On top of a pallet truck's plastic cover, a shallow recess holds the emergency disconnect, the charge gauge and the key switch; this piece lies on its floor, under all three. Take the recess's middle as datum, with x toward the rear and y toward the truck's centre line. The floor is flat for 105 mm to either side in y, for 40 mm to the rear and for about 45 mm to the front. It is ABS, 4.6 mm thick. The disconnect's 15 mm stem comes up at (0, 36), with M5 screws at x ±26 beside it that go down into the frame. Gauge and key switch are standard 22 mm panel units at (0, -26) and (0, -76), tightened by nuts from below. Hands press and turn here all day, with up to 100 N. 120 a year are needed.

Screw heads and the narrow collars of the panel units would sink into bare ABS as the plastic creeps. A steel plate on top spreads their pressure, and 2 mm is stiff enough because the cover's floor supports it everywhere. The plate does nothing for the two nuts below: 26 mm across flats round a 22.5 mm hole, alone, each presses on only about 190 mm² of bare ABS, and as it sinks in, the key switch can work loose and turn. So each nut gets a steel washer of 23 x 36 x 2 mm above it, which gives about 600 mm². The washers are cut from the plate's own sheet and coated with it; the model below is of the plate alone, so these two rings must be added to the cutting job. Plate, cover and washer are 8.6 mm thick together, and with the 4 mm nut they take up 12.6 mm of the panel units' 18 mm thread.

The plate is 74 mm by 208 mm, so it lies on the flat of the recess and clears the rounded flanks. One end is cut at a slant.

The two panel units get the standard 22.5 mm holes. The stem gets 16 mm, which leaves 0.5 mm all round, so the disconnect never rubs when it is struck. The two screws beside it pass through 5.5 mm holes and so hold plate and cover down on the frame. The blank is S235, laser cut in one pass and powder coated, with no bends.

The part in CadQuery (millimetres):

```python
"""Deck plate."""

import cadquery as cq

BUTTON_HOLE = 22.5  # under the cover, a steel washer 23 x 36 x 2 goes above each unit's nut
DISCONNECT_Y, GAUGE_Y, KEY_Y = 36, -26, -76  # on the deck plate
DISCONNECT_SCREWS = [(-26, 0), (26, 0)]
DECK_HOLES = [(0, DISCONNECT_Y, 16), *((x, DISCONNECT_Y, 5.5) for x, _ in DISCONNECT_SCREWS), (0, GAUGE_Y, BUTTON_HOLE), (0, KEY_Y, BUTTON_HOLE)]


part = (
    cq.Workplane("XY")
    .polyline([(-36, -104), (38, -104), (38, 74), (-36, 104)])
    .close()
    .extrude(2)
)
part = part.edges("|Z").edges("not >Y").fillet(20)
part = part.edges("|Z").edges(">Y").fillet(14)

for x, y, d in DECK_HOLES:
    part = part.faces(">Z").workplane(origin=(0, 0, 0)).pushPoints([(x, y)]).hole(d)

result = part
```
